- Job: closes the open side of a channel in an exoskeleton's thigh frame, and keeps the sliding link inside from tilting out toward the leg. Limb cuffs are screwed on through it.
- Datum: hip axis, Y up, X from the frame's centre line.
- Frame: half width 34 mm from Y −38 to −140, 31.5 at −220 and 24.5 at −300. M3 threads, 7 deep, at X ±27, Y −52 and −128, and X ±22.8, Y −268.
- Link: 38 mm wide, running along the centre line.
- Cuffs: flat bands lie on the limb side. Their M4 screws pass into the frame at X ±24.5, Y −80, −100, −210 and −230.
- Load: with the machine laid on its side, the shank and foot make the link press on it with about 200 N.
- The limb is close, so nothing may stand proud.
- One shape for both legs; 100 a year.

This is a lid with a modest load, so it is laser cut from 2.5 mm 5052-H32 sheet and follows the frame's tapered outline. Its corners are rounded 6 mm at the top and 3 mm at the bottom.

Taking a 60 mm strip between screws 54 mm apart, 200 N in the middle gives 200 × 54 / 4 = 2.7 N·m and 43 MPa, well inside the sheet's strength. The link really bears near its two edges, which is kinder.

The lower end is worse off. The link leaves the frame there and can press on the plate's edge, 32 mm below the last screws. All 200 N at that edge give 200 × 32 = 6.4 N·m. At those screws the plate is 54.6 mm wide, or 41 mm less the two countersinks, which makes about 150 MPa. 5052-H32 yields at 160 MPa or a little more, so the end holds, but with little to spare.

The thickness also suits the screws. An M3 countersink is 1.7 mm deep, which leaves 0.8 mm of straight hole under the head and keeps the limb side flush.

The eight cuff holes are plain 4.5 mm clearance holes, so the cuff screws clamp band, plate and frame together. Everything is symmetric about the centre line, so the finished plate fits either leg with its countersinks toward the limb.

The part in OpenSCAD (millimetres):

```openscad
// Thigh plate.

$fn = 96;
eps = 0.01;

CLEARANCE_M3 = 3.4;
CLEARANCE_M4 = 4.5;
COUNTERSINK = 2.24;  // head of ISO 10642, in diameters
PLATE_T = 2.5;
FRAME_Z0 = 2;
PLATE_Z0 = FRAME_Z0 - PLATE_T;
FRAME_SHOULDER = -38;
THIGH_EDGE = [[34, FRAME_SHOULDER], [34, -140], [31.5, -220], [24.5, -300]];  // half width, height
THIGH_PLATE_SCREWS = [for (p = [[27, -52], [27, -128], [22.8, -268]], s = [-1, 1]) [s * p.x, p.y]];
THIGH_CUFFS = [-90, -220];
BAND_SCREWS = [for (x = [24.5, -24.5], y = [-10, 10]) [x, y]];

// A tapered plate from its half widths; first and last round its end corners.
module both_edges(edge, first, last) {
    taper = atan2(edge[2].x - edge[3].x, edge[2].y - edge[3].y);
    inset = last / tan((90 + taper) / 2);

    hull()
        for (side = [0, 1])
            mirror([side, 0]) {
                translate(edge[0] - [first, first])
                    circle(first);
                polygon([[0, edge[1].y], edge[1], edge[2], [0, edge[2].y]]);
                translate(edge[3] + [-inset, last])
                    circle(last);
            }
}

module plain(d, depth) {
    translate([0, 0, -eps])
        cylinder(d = d, h = depth + 2 * eps);
}

// The head opens at z = 0 and the hole runs up.
module countersunk(d, hole, depth) {
    head = COUNTERSINK * d;
    rotate_extrude()
        polygon([
            [0, -eps],
            [head / 2 + eps, -eps],
            [hole / 2, (head - hole) / 2],
            [hole / 2, depth + eps],
            [0, depth + eps]
        ]);
}

translate([0, 0, PLATE_Z0])
    difference() {
        linear_extrude(PLATE_T)
            both_edges(THIGH_EDGE, 6, 3);

        for (p = THIGH_PLATE_SCREWS)
            translate(p)
                countersunk(3, CLEARANCE_M3, PLATE_T);

        for (cuff = THIGH_CUFFS, p = BAND_SCREWS)
            translate([p.x, cuff + p.y])
                plain(CLEARANCE_M4, PLATE_T);
    }
```
